Winding leads leave a servo motor's frame and cross the cooling air to the terminal box above. Design the passage that protects them.

Heights count from the frame's flat outer face. The frame has a 28 mm hole there; its wall is 10.5 mm thick, and nothing may stand out into the stator space behind it. The box's underside is at 14 mm, its floor is 7 mm thick, and it has a 28 mm hole in line. Between them, a shroud panel has a 37 mm opening. Both 28 mm holes have a small lead-in.

Three leads of 4.4 mm, one of 4 mm and one of 2.5 mm go through, at 380 V. The frame reaches 110 °C. Air and oil mist must stay out of motor and box, to IP54. The box is lowered on after the passage is in place. 400 a year.

Heat and voltage choose the material: phenolic laminate insulates and stays firm at 110 °C. At this volume it is turned from rod and parted off, with no mould.

A 36 mm collar, 13.5 mm high, lies between frame and box. It cannot pass either 28 mm hole, so the sleeve is trapped without a screw. The 0.5 mm left over makes sure that the box rests on its own seat. The collar clears the panel's opening by 0.5 mm a side.

Spigots of 27.9 mm enter both holes, 8 mm into the frame, which keeps 2.5 mm back from the stator space, and 7.5 mm up to the top of the box floor. Each has a groove for a 25 × 2 O-ring. The 1.5 mm left between groove and hole squeezes the cord by a quarter.

The bore is 20 mm. The leads fill about a fifth of it, so they thread through easily, and 2.5 mm of wall remains under the grooves.

The leads bend over both mouths of the bore while the motor shakes, and sharp edges there can cut their insulation. Both mouths are therefore rounded to a radius of 1.5 mm, which ends short of the grooves and leaves the wall under them whole.

The part in build123d (millimetres):

```python
"""Lead sleeve."""

from build123d import *

LEAD_IN = 0.5  # chamfer on the outer corners of spigots and collar
FOAM_FITTED = 1
FRAME_HALF = 98
SHROUD = 222
BOX_Z = SHROUD / 2 + FOAM_FITTED
BOX_FLOOR = 7
SLEEVE_D = 28
SLEEVE_COLLAR = 36
SLEEVE_BORE = 20
SLEEVE_MOUTH_R = 1.5  # rounds both mouths of the bore, where the leads bend
SLEEVE_IN = 8
SLEEVE_RING, SLEEVE_GROOVE = (25, 2), 2.8  # an O-ring in the frame and one in the box


def half_section(*points):
    """Radius and height of a round piece's outline, to revolve about Z."""
    with BuildSketch(Plane.XZ) as sketch:
        with BuildLine():
            Polyline(*points, close=True)
        make_face()
    return sketch.sketch


def stepped(*steps, edge=LEAD_IN):
    """Outline of (diameter, from, to) steps that follow each other along Z, each with its outer corners chamfered."""
    points = []
    for k, (d, start, end) in enumerate(steps):
        rises, falls = k == 0 or steps[k - 1][0] < d - 2 * edge, k == len(steps) - 1 or steps[k + 1][0] < d - 2 * edge
        points += [(d / 2 - edge, start), (d / 2, start + edge)] if rises else [(d / 2, start)]
        points += [(d / 2, end - edge), (d / 2 - edge, end)] if falls else [(d / 2, end)]
    return points


def groove(root, start, width):
    """The room of a groove round a piece along Z."""
    with BuildPart() as room:
        revolve(half_section((root / 2, start), (root, start), (root, start + width), (root / 2, start + width)), Axis.Z)
    return room.part


SLEEVE_STEPS = [(SLEEVE_D - 0.1, -SLEEVE_IN, 0), (SLEEVE_COLLAR, 0, BOX_Z - FRAME_HALF - 0.5), (SLEEVE_D - 0.1, BOX_Z - FRAME_HALF - 0.5, BOX_Z - FRAME_HALF + BOX_FLOOR)]
SLEEVE_SEALS = (-SLEEVE_IN / 2, BOX_Z - FRAME_HALF + BOX_FLOOR / 2)
SLEEVE_GROOVES = [(SLEEVE_RING[0], z - SLEEVE_GROOVE / 2, SLEEVE_GROOVE) for z in SLEEVE_SEALS]

with BuildPart() as sleeve:
    revolve(half_section((SLEEVE_BORE / 2, SLEEVE_STEPS[0][1]), *stepped(*SLEEVE_STEPS), (SLEEVE_BORE / 2, SLEEVE_STEPS[-1][2])), Axis.Z)
    add([groove(*sizes) for sizes in SLEEVE_GROOVES], mode=Mode.SUBTRACT)
    fillet(sleeve.edges().filter_by(GeomType.CIRCLE).group_by(SortBy.RADIUS)[0], SLEEVE_MOUTH_R)  # the bore's two mouths are the smallest circles

result = sleeve.part
```
